- Squeezed by the hand that holds a griddle's plug-in control, it drives an ejector that pushes the control off its pins.
- Datum: pivot axis z; x away from the plate, y toward the control, z = 0 at the control's mid-height.
- Pivot: an 8 mm post from z = -5.5 to 3.5, standing on a ledge at z = -5.5.
- Ejector: its flat head, 7 mm across, is centred on y = 14, z = 0, with its face at x = 1.1. It must move 7 mm toward -x, against up to 41 N.
- The control's side wall lies at y = 7 as far as x = 37, where the corner begins to round away at a 20 mm radius. For the squeezed arm it has a recess 1.2 mm deep, from x = 14 to 40 and from z = -6.4 to 6.4. A slot 6.6 mm high, centred on z = 0, leads in to the ejector.
- The hand should need no more than 25 N.
- Room: x above -12, z up to 9.
- 60,000 a year.

41 N at the ejector and 25 N at the hand call for a ratio of at least 1.7. An arm of 49 mm against a finger of 16.5 mm gives 3, so about 14 N is enough.

The arm starts 18° away from the control's side and swings 25.4° until it lies against it. The finger's round tip moves from 12.7° on one side of square to 12.7° on the other. It travels 7.25 mm along the ejector with little sideways rub.

The finger is 5 mm wide and 6 mm high, to pass the slot, which also keeps the lever from rising off its post. Near the hub it sees 41 x 10 / 25 mm³ = 16 MPa. That is easy for injection-moulded PBT-GF30.

The hub is 13 mm across, with a blind 8.3 mm bore closed at the top. The thick root of the arm is cored from below, and the parting lies at mid-height.

The model, in FreeCAD:

```python
"""Release lever. About its pivot: the arm lies beside the case, the finger reaches in to the ejector."""

from math import cos, radians, sin, tan

import FreeCAD as App
import Part
from FreeCAD import Vector

DRAFT = 1
LEVER_L = 49
LEVER_ANGLE = -18
LEVER_SWING = 25.4
LEVER_TOP = 6
HUB_D = 13
POST_D = 8
EAR_Z = -5.5
FINGER_L, FINGER_W, FINGER_H, FINGER_ANGLE = 16.5, 5, 6, -22
FINGER_TIP = FINGER_L * sin(radians(LEVER_SWING / 2)), FINGER_L * cos(radians(LEVER_SWING / 2))
Z_AXIS = Vector(0, 0, 1)


def outline(*corners):
    """A plan through corners (x, y, radius)."""
    points = [Vector(x, y, 0) for x, y, radius in corners]
    arcs = []
    for i, corner in enumerate(points):
        radius = corners[i][2]
        back = (points[i - 1] - corner).normalize()
        ahead = (points[(i + 1) % len(points)] - corner).normalize()
        half = back.getAngle(ahead) / 2
        setback = radius / tan(half)
        middle = corner + (back + ahead).normalize() * (radius / sin(half) - radius)
        arcs.append(Part.Arc(corner + back * setback, middle, corner + ahead * setback))
    edges = []
    for arc, following in zip(arcs, arcs[1:] + arcs[:1]):
        edges += [arc.toShape(), Part.LineSegment(arc.EndPoint, following.StartPoint).toShape()]
    return Part.Wire(edges)


def slot(x1, x2, r, z):
    """A slot along X at height z, its ends of radius r centred at x1 and x2."""
    a, b = Vector(x1, -r, z), Vector(x2, -r, z)
    c, d = Vector(x2, r, z), Vector(x1, r, z)
    return Part.Wire([
        Part.LineSegment(a, b).toShape(),
        Part.Arc(b, Vector(x2 + r, 0, z), c).toShape(),
        Part.LineSegment(c, d).toShape(),
        Part.Arc(d, Vector(x1 - r, 0, z), a).toShape(),
    ])


sections = []
for z in (EAR_Z, 0, LEVER_TOP):
    e = abs(z) * tan(radians(DRAFT))
    r, tip = HUB_D / 2 - e, LEVER_L - e
    plan = outline((-r, -r, r - 0.5), (4, -r, 15), (16, e - 2.3, 30), (tip - 11, e - 1.6, 25), (tip, e - 4, 1.6),
                   (tip + 1, 0.4 - e, 1.6), (tip - 11, 2.4 - e, 25), (16, 2 - e, 30), (4, r, 15), (-r, r, r - 0.5))
    plan.Placement = App.Placement(Vector(0, 0, z), App.Rotation(Z_AXIS, LEVER_ANGLE))
    sections.append(plan)
lever = Part.makeLoft(sections, True, True)
top = max(lever.Faces, key=lambda face: face.CenterOfMass.z)
lever = lever.makeFillet(1, top.Edges)

finger = Part.Face(slot(0, FINGER_L, FINGER_W / 2, -FINGER_H / 2)).extrude(Vector(0, 0, FINGER_H))
finger = finger.rotated(Vector(0, 0, 0), Z_AXIS, 90 + FINGER_ANGLE)
finger_end = Part.makeCylinder(FINGER_W / 2, FINGER_H, Vector(*FINGER_TIP, -FINGER_H / 2))
finger = finger.fuse(finger_end).removeSplitter()
lever = lever.fuse(finger)

depth = LEVER_TOP - 2 - EAR_Z
bore_r = (POST_D + 0.3) / 2
bore = Part.makeCone(bore_r, bore_r - depth * tan(radians(0.5)), depth, Vector(0, 0, EAR_Z))
core_r = 2.8 / 2
core_x1, core_x2 = 9.6 - (7 - 2.8) / 2, 9.6 + (7 - 2.8) / 2
core = Part.makeLoft([
    slot(core_x1, core_x2, core_r, EAR_Z),
    slot(core_x1, core_x2, core_r - depth * tan(radians(DRAFT)), EAR_Z + depth),
], True, True)
core = core.rotated(Vector(0, 0, 0), Z_AXIS, LEVER_ANGLE)
lever = lever.cut(bore).cut(core)  # cored from below

result = lever
Part.show(result)
```
